A stack of these plates splits and cools the arc of a 690 V switch. Each pole holds six, each switch eighteen: 360,000 a year.

Distances run from the plate's inner edge, on the fuse side:

- The plate slides into plastic grooves at both sides. They are 33.3 mm apart at their narrowest and 1.7 mm high.
- A wall 35.2 mm from the inner edge closes the grooves.
- A 6 mm thick fuse blade passes through the stack on the centreline. Its tip reaches 20 mm in.
- The arc starts at that tip and should be drawn away from the blade, into the plates.
- Indoor air; the plates may lie unused for years.

The arc should move by itself, so the plate has to be magnetic: mild steel DC01, zinc plated against rust. At 360,000 a year it is blanked in one stroke, with no bends.

The blank is 33 × 35 mm and 1.5 mm thick, an easy fit in the grooves. A slot 9.8 mm wide gives the blade 1.9 mm on each side. It stays parallel for 22 mm, past the blade's reach, then closes in a V that ends about 27.5 mm in. Steel on three sides draws the arc into the narrowing V, where it meets the plate's edge and is divided.

Behind the V a web of about 7 mm joins the two legs, each 11.6 mm wide. All corners are rounded by 0.75 mm, which spares the punch and helps the plate into its grooves.

The model, in build123d:

```python
"""Arc plate. Y runs from the middle of the fuse, so the plate's inner edge lies at Y = 55."""

from build123d import *

SLOT_W = 7.8
CHUTE_X = 18.5
CHUTE_Y = (53, 90)
CHUTE_WALL = 2
PLATE_T = 1.5
PLATE_Y = (55, CHUTE_Y[1])
PLATE_SLOT = 77


def outline(*points):
    face = Face(Wire.make_polygon(points))
    return face if face.normal_at().Z > 0 else Face(Wire.make_polygon(points[::-1]))


def even(*half):
    """An outline that is the same left and right."""
    return outline(*half, *[(-u, v) for u, v in reversed(half) if u])


def plate_outline():
    half = CHUTE_X - CHUTE_WALL
    return even((0, PLATE_SLOT + 6), (SLOT_W / 2 + 1, PLATE_SLOT), (SLOT_W / 2 + 1, PLATE_Y[0]), (half, PLATE_Y[0]), (half, PLATE_Y[1]))


with BuildPart() as plate:
    with BuildSketch() as blank:
        add(plate_outline())
        fillet(blank.vertices(), PLATE_T / 2)
    extrude(amount=PLATE_T)

result = plate.part
```
